- Closes a swing drive's housing, holds its bearing's outer ring and passes vacuum from a fixed tube into the turning shaft.
- Datum: the outer ring's end face.
- Housing: 55 mm bore and 68 mm outside, ending at 9.5 mm. Six M3 threads on a 60.5 mm circle, at 30°, 90° and so on. A 12 mm wide notch at 0° starts at 3 mm.
- Shaft: its 30 mm bearing seat reaches to 3.1 mm. Ground to 22 mm from 3.9 to 13.3 mm, with a 2 mm port at 8.5 mm. A retaining ring on it, 39 mm across, fills the first 1.5 mm.
- A turning hub begins at 14.5 mm.
- Vacuum 0.6 bar below atmosphere, through an M5 fitting 10 mm across.
- Motion: 90° to and fro at 360°/s, 10 million cycles.
- 100 a year.

Only 14.5 mm of length is free for clamping, sealing and air, so one turned piece does all three. Spigot, seal bore and grooves are cut in one chucking, which keeps the seals concentric with the housing.

The spigot presses on the bearing's outer ring. The flange stays 0.3 mm off the housing, so the screws clamp the ring and not the flange. A step at the spigot's tip takes an O-ring against the housing bore.

Inside, a 22.1 mm bore has three grooves, each 2 mm wide and 3 mm apart. The outer two hold 1.5 mm O-rings, squeezed 11% to limit drag. The middle one carries air all round, so the shaft's port is fed at every angle.

A flat 26 mm from the axis seats the M5 fitting in the notch, and a 1.8 mm hole leads to the middle groove. A 46 mm recess, 3.5 mm deep, clears the retaining ring and the end of the shaft's 30 mm seat. The cover ends at 13.5 mm, 1 mm before the hub. Seal life has to be tested.

The model, in build123d:

```python
"""Union cover. Clamps the bearing's outer ring and feeds the vacuum into the turning shaft. Its O-rings stand still, and the port opens into the groove between them.
The outer ring's end face, from which the brief measures, lies at z = 59.5 here, and the hub is toward +z"""

import math
from build123d import *

PITCH = {3: 0.5, 4: 0.7, 5: 0.8, 6: 1, 8: 1.25}
CLEARANCE = {3: 3.4, 4: 4.5, 5: 5.5, 6: 6.6, 8: 9}
LEAD_IN = 0.5
FIT = 0.03
WEB_T = 21.5
RECESS = 1.5
GROOVE_W = 2
STILL_GLAND = 1.15
TURNING_GLAND = 1.33
SPLINE_W = 6.5
SPLINE_ANGLES = range(30, 360, 60)
CASE_D, CASE_L, COVER_END = 68, 44, 73
CUP_ROOM_D = 46
ROLLER_D = 55
ROLLER_W = 10
ROLLER_Z = 49.5
UNION_PCD, UNION_ROOM_L, UNION_FLAT, UNION_GAP = 60.5, 3.5, 26, 0.3
UNION_D = 22
UNION_PLAY = 0.1
PORT_Z = 68
RING_OFFSET = 3
FITTING_D = 10
SPLINE_Z = WEB_T - RECESS + SPLINE_W
CASE_Z = SPLINE_Z - RECESS
CASE_END = CASE_Z + CASE_L
UNION_Z = ROLLER_Z + ROLLER_W
UNION_GROOVES = [(UNION_D + 2 * TURNING_GLAND, PORT_Z + k * RING_OFFSET - GROOVE_W / 2, GROOVE_W) for k in (-1, 0, 1)]  # O-ring, air, O-ring
HIGH = (Align.CENTER, Align.CENTER, Align.MAX)
FACING = {"+X": (0, 90, 0), "-X": (0, -90, 0), "+Y": (-90, 0, 0), "-Y": (90, 0, 0), "+Z": (0, 0, 0), "-Z": (180, 0, 0)}


def spots(side, level, points):
    """Places on the face that looks toward side, z outward. Each point gives the two other coordinates, in order."""
    k = "XYZ".index(side[1])
    return [Location((*p[:k], level, *p[k:]), FACING[side]) for p in points]


def on(side, level, points):
    return Locations(*spots(side, level, points))


def around(d, angles, centre=(0, 0)):
    return [(centre[0] + d / 2 * math.cos(math.radians(a)), centre[1] + d / 2 * math.sin(math.radians(a))) for a in angles]


def bore(d, depth, lead_in=0):
    Cylinder(d / 2, depth, align=HIGH, mode=Mode.SUBTRACT)
    if lead_in:
        Cone(d / 2, d / 2 + lead_in, lead_in, align=HIGH, mode=Mode.SUBTRACT)


def tap_drill(d):
    return round(d - PITCH[d] + 0.01, 1)


def tapped(d, depth):
    """A blind thread, with its tap drill three pitches deeper."""
    bore(d, depth)
    bore(tap_drill(d), depth + 3 * PITCH[d])


def countersink(d, sunk=0):
    """The mouth for an ISO 10642 head that lies sunk under the face."""
    return round(2.24 * d + 2 * sunk, 2)


def countersunk(d, through, sunk=0):
    bore(CLEARANCE[d], through, (countersink(d, sunk) - CLEARANCE[d]) / 2)


def turned(*points):
    """The half section of a round piece from (diameter, z) corners, to revolve about z."""
    with BuildSketch(Plane.XZ) as half:
        Polygon(*[(d / 2, z) for d, z in points], align=None)
    return half.sketch


def grooves(rows, far):
    """Turns each (diameter, z, width) out of the piece, as far as the diameter far."""
    for d, z, width in rows:
        revolve(turned((d, z), (far, z), (far, z + width), (d, z + width)), Axis.Z, mode=Mode.SUBTRACT)


tip, spigot, way, c = ROLLER_D - 2 * STILL_GLAND, ROLLER_D - FIT, UNION_D + UNION_PLAY, 0.3
step, flange, room = UNION_Z + GROOVE_W, CASE_END + UNION_GAP, UNION_Z + UNION_ROOM_L
with BuildPart() as cover:
    revolve(turned((CUP_ROOM_D, UNION_Z), (tip - 2 * LEAD_IN, UNION_Z), (tip, UNION_Z + LEAD_IN), (tip, step), (spigot - 2 * c, step), (spigot, step + c), (spigot, flange),
                   (CASE_D, flange), (CASE_D, COVER_END), (way, COVER_END), (way, room + c), (way + 2 * c, room), (CUP_ROOM_D, room)), Axis.Z)
    grooves(UNION_GROOVES, UNION_D - 1)
    with on("+Z", COVER_END, around(UNION_PCD, SPLINE_ANGLES)):
        countersunk(3, COVER_END - flange)
    with BuildSketch(Plane.YZ.offset(UNION_FLAT)):  # seat of the fitting
        with Locations((0, COVER_END)):
            SlotCenterToCenter(2 * (COVER_END - PORT_Z), FITTING_D + 1, rotation=90)
    extrude(amount=CASE_D / 2 - UNION_FLAT, mode=Mode.SUBTRACT)
    with on("+X", UNION_FLAT, [(0, PORT_Z)]):
        tapped(5, 5.5)
        bore(GROOVE_W - 0.2, UNION_FLAT)

result = cover.part
```
